- Job: the driven gear that nods a robot's screen head, at half the speed of its servo.
- Pinion: steel, 25 teeth, module 0.8, 20° pressure angle, 6 mm wide; its axis is 30 mm from the tilt axis.
- The gear sits on the tilt pin, 7.98 mm across, and lies flat on a steel arm of the head. The arm has two M3 threads, 13 mm to either side of the pin, which take the torque.
- Torque: 1.3 N m continuous, 3.6 N m when the servo stalls. Harder knocks go to separate stops.
- Travel: 42° in all, at 40° a second.
- Room: a hollow ball of 38.5 mm radius round the joint's centre; the arm's outer face is 20 mm from that centre, and a screw head and washer about 3 mm high follow the gear.
- No relubrication, indoor dust, and quiet enough for a living room.
- 1,000 a year.

Half speed from 25 teeth means 50, and module 0.8 then gives the 30 mm centres: 0.8 × 75 / 2.

At stall the teeth carry 3.6 / 0.020 = 180 N. On a face of 6 mm that is about 180 / (6 × 0.8 × 0.41) = 91 MPa at the root, which brass stands. Brass also runs well against the steel pinion with little grease, and it turns and hobs easily.

Only seven or eight teeth ever work over 42°. I still cut the whole circle, because a round blank is the simplest thing to turn and hob, and at 41.6 mm across it fits inside the ball.

The 8 mm bore, chamfered at both ends, centres the wheel on the pin. Two 3.4 mm holes let M3 screws clamp it to the arm, so the pin itself carries no torque. The teeth are thinned by 0.06 mm for backlash.

The model, in CadQuery:

```python
"""Tilt wheel. z runs outward along the tilt axis from the arm's outer face, 20 mm from the joint's centre; x points up the neck that carries the head."""

import math
import cadquery as cq

NECK_LEAN = 30
FACE_TILT = 20
LEAD_IN = 0.3
TILT_BEARING = (8, 19, 6, 11.6)
MODULE, BACKLASH, GEAR_W = 0.8, 0.06, 6
TILT_TEETH = 50
TILT_WHEEL_SCREWS = [(0, -13), (0, 13)]  # ahead of the tilt axis, and up the face
TILT_WHEEL_TURN = 90 - FACE_TILT - NECK_LEAN  # from the neck's axis to the screen's normal


def rotated(x, y, angle):
    c, s = math.cos(math.radians(angle)), math.sin(math.radians(angle))
    return (x * c - y * s, x * s + y * c)


def gear_outline(teeth):
    """Involute teeth of 20 degrees, one of them on +x."""
    pitch, angle = MODULE * teeth / 2, math.radians(20)
    base, root, tip = pitch * math.cos(angle), pitch - 1.25 * MODULE, pitch + MODULE
    flank = []
    for r in (root + (tip - root) * k / 5 for k in range(6)):
        roll = math.acos(min(base / r, 1))
        flank.append((r, math.pi / 2 / teeth - BACKLASH / 2 / pitch + math.tan(angle) - angle - math.tan(roll) + roll))
    outline = cq.Workplane("XY").moveTo(*rotated(root, 0, -math.degrees(flank[0][1])))
    for k in range(teeth):
        up, down, ahead = ([rotated(r, 0, 360 * n / teeth + s * math.degrees(a)) for r, a in flank] for n, s in ((k, -1), (k, 1), (k + 1, -1)))
        outline = (
            outline.spline(up[1:], includeCurrent=True)
            .lineTo(*down[-1])
            .spline(down[-2::-1], includeCurrent=True)
            .lineTo(*ahead[0])
        )
    return outline.close()


TILT_WHEEL_HOLES = [rotated(x, y, TILT_WHEEL_TURN) for x, y in TILT_WHEEL_SCREWS]

wheel = (
    gear_outline(TILT_TEETH)
    .extrude(GEAR_W)
    .faces(">Z")
    .workplane(origin=(0, 0, 0))
    .hole(TILT_BEARING[0])
    .edges("%CIRCLE")
    .chamfer(LEAD_IN)
    .faces(">Z")
    .workplane(origin=(0, 0, 0))
    .pushPoints(TILT_WHEEL_HOLES)
    .hole(3.4)
)

result = wheel
```
